The piece limits how far a leg's main spring can be squeezed when the robot stumbles.
- Spring: 16.5 mm outside, 12.5 mm inside, 45 mm free, 40 mm when the robot stands, 16 mm solid, 8.9 N/mm.
- Normal walking and the rated load use up to 14 mm of travel from the standing length. The stop must not touch before that, and must touch well before the coils do.
- Inside the spring runs a 10 mm steel tube, fixed to the cap at one end of the spring.
- At the other end is a plastic bush flange, 18 mm across with a 10 mm bore.
- Once it touches, it carries all force beyond the spring's own.
- Four a year.

Travel allows a length of up to 26 mm, and solid coils demand more than 16. I choose 24 mm: it touches after 16 mm of travel, 2 mm beyond what walking uses and 8 mm short of solid. The spring then pushes 8.9 × 21 = 187 N.

A sleeve round the steel tube needs no room of its own and can guide the spring as well. At 12 mm outside it leaves the coils 0.25 mm all round. With a 0.9 mm wall it is 10.2 mm inside, enough for a glue line on the tube. It is glued up against the cap.

The section is 31 mm², so each 100 N of overload is about 3 MPa. Drawn aluminium tube has the right surface already. The usual 12 × 1 mm tube has a 10 mm bore, which leaves no room for glue, so it is bored out to 10.2 mm; it is then sawn to length and tumbled to take the burrs off the end that meets the plastic flange.

CAD program (CadQuery, mm):

```python
"""Spring stop. Lies against the cap, guides the spring, and lands on the slide bush before the coils meet."""

import cadquery as cq

MAIN_SPRING = {"outer": 16.5, "wire": 2, "active_coils": 6, "free_length": 45, "fitted_length": 40}  # 8.9 N/mm: 51 N on the toe push it 14 mm further in
SPRING_TRAVEL = (-4, 16)  # from the fitted length: out when the leg is lifted, and in to the stop, which is 8 mm short of solid
STOP_D, STOP_WALL, STOP_L = 12, 0.9, MAIN_SPRING["fitted_length"] - SPRING_TRAVEL[1]  # sleeve inside the spring
d = STOP_D
bore_d = STOP_D - 2 * STOP_WALL
length = STOP_L

result = cq.Workplane("XY").circle(d / 2).circle(bore_d / 2).extrude(length)
```
